Please design the thumb button that opens a server bezel's latch. Its datum is the point where its centreline meets the bezel's face; x runs along its travel, in mm.

At rest it sits at one end of a slot in a plastic trim. The slot runs from x -12.4 to 6.4 and is 5.3 wide. Its walls reach from 1 above the face to 3 below. The button moves 6 toward -x, and the slot must stay shut to view throughout.

It drives a steel latch plate, 2 thick, whose front lies 7.5 behind the datum. The face leans 11° to the plate, across the travel. The plate offers holes of 2.1 at x ±6.5, and one of 2.5 at x 0 for a 2.2 x 8 screw from behind.

Normal thumb force is up to 12 N; someone may force it with 80 N when locked. Black, UL 94 V-0, 50,000 a year.

Pad, shutter and stem come out of one PC-ABS V0 moulding. The pad is 12 x 4.5 mm, which leaves 0.4 mm of play in the slot. Five low ribs give grip, and a ledge 2 mm high at the leading end gives the thumb something to push on.

Behind the trim a shutter, 25.6 mm long, overlaps both ends of the slot at rest and when lifted. Pad and shutter follow the 11° lean, while the stem's foot is parallel to the plate.

The foot is 16 mm long because the push acts well above it. At 80 N and about 10.5 mm, the button tips on a foot edge 8 mm from the screw, which then holds about 105 N. That joint should be tested. Two pegs in the plate's holes keep the button square. Two cored holes thin the stem, so that it sinks less on cooling.

The model, in CadQuery:

```python
"""Release slider."""

from math import atan2, cos, radians, sin, tan
import cadquery as cq

LENGTH = 482
END_Z = 21
TOP_Z = 35
CREASE_Y = 168
DRAFT = 1
END_Y = LENGTH / 2
TILT = atan2(TOP_Z - END_Z, END_Y - CREASE_Y)  # of the end slopes
WALL = 2
LOCK_Y = -214
PROUD = 1
RECESS = 1
SLIDER_X, SLIDER_Y, PAD_L, PAD_W, PAD_H, STROKE = 1.5, -17, 12, 4.5, 1, 6
GRIPS, GRIP_PITCH, GRIP_W, GRIP_H, THUMB_W, THUMB_H = 5, 2, 1, 0.8, 1.8, 2
COLLAR, SHUTTER_T, SHUTTER_GAP, STEM_L, STEM_W, STEM_PILOT, STEM_DEPTH = 1.2, 1.3, 0.5, 16, 4.8, 1.8, 7.5
PEG_XS, PEG_D, PEG_L = (-6.5, 6.5), 2, 1.8  # they set the slider square on the latch plate
PLATE_T = 2
PLATE_Z = 13.5
LOCK_AT = cq.Vector(0, LOCK_Y, END_Z + (END_Y + LOCK_Y) * tan(TILT))
NORMAL = cq.Vector(0, -sin(TILT), cos(TILT))
STEM_Y = SLIDER_Y * cos(TILT)
SLIDER_AT = LOCK_AT + cq.Vector(SLIDER_X, STEM_Y, STEM_Y * tan(TILT))
FLOOR = RECESS + WALL  # the back of the lock's recess lies so far under the face
PLATE_TOP = PLATE_Z + PLATE_T


def oblong(length, width, r):
    return cq.Sketch().rect(length, width).vertices().fillet(r).reset()


def lean(height, angle=DRAFT):
    return height * tan(radians(angle))


def slope(rise, x=0):
    """The plane of the lock end's slope, so far above the origin."""
    return cq.Plane(origin=(x, 0, rise), xDir=(1, 0, 0), normal=NORMAL)


def sloped(length, width, r, low, high, x=0, taper=DRAFT):
    """An oblong on that slope, drawn up along z from low to high with its draft."""
    height = high - low
    inset = lean(height, taper)
    up = cq.Location(cq.Vector(0, height * sin(TILT), height * cos(TILT)))  # z, as the slope sees it
    return (
        cq.Workplane(slope(low, x))
        .placeSketch(
            oblong(length, width, r),
            oblong(length - 2 * inset, width - 2 * inset, r - inset).moved(up),
        )
        .loft()
    )


def cone(x, z, r_low, r_high, height):
    return cq.Workplane(obj=cq.Solid.makeCone(r_low, r_high, height, cq.Vector(x, 0, z), cq.Vector(0, 0, 1)))


def make_slider():
    """Origin: where its axis meets the faceplate's face."""
    top, back, foot = PROUD + PAD_H, -FLOOR - SHUTTER_GAP, PLATE_TOP - SLIDER_AT.z
    grips = [(PAD_L / 2 - GRIP_W / 2 - 0.3 - i * GRIP_PITCH, GRIP_W, GRIP_H) for i in range(GRIPS)]
    p = sloped(PAD_L, PAD_W, 0.5, back, top, taper=DRAFT / 2)
    for x, width, height in [*grips, (THUMB_W / 2 + 0.2 - PAD_L / 2, THUMB_W, THUMB_H)]:
        grip = sloped(width, PAD_W - 0.3, 0.4, top, top + height, x=x)
        p = p.union(grip.faces(cq.selectors.DirectionMinMaxSelector(NORMAL)).edges().fillet(0.3))
    reach = PAD_L / 2 + STROKE + 0.8  # the shutter keeps the slot shut
    p = p.union(sloped(2 * reach, PAD_W + 2 * COLLAR, 1, back - SHUTTER_T, back))

    # the stem stands on the latch plate with its whole length
    stem_h = back - SHUTTER_T / 2 - foot
    flare = lean(stem_h)
    stem = (
        cq.Workplane("XY", origin=(0, 0, foot))
        .placeSketch(
            oblong(STEM_L, STEM_W, 1),
            oblong(STEM_L + 2 * flare, STEM_W + 2 * flare, 1 + flare).moved(cq.Location(cq.Vector(0, 0, stem_h))),
        )
        .loft()
    )
    p = p.union(stem)
    p = p.cut(cone(0, foot, STEM_PILOT / 2, STEM_PILOT / 2 - lean(STEM_DEPTH, DRAFT / 2), STEM_DEPTH))
    for x in PEG_XS:
        p = p.union(cone(x, foot - PEG_L, PEG_D / 2 - 0.1, PEG_D / 2, PEG_L))
    for x in (-PAD_L / 3, PAD_L / 3):  # cored out
        p = p.cut(cone(x, foot, 1.2, 1.1, PROUD - foot))
    return p


result = make_slider()
```
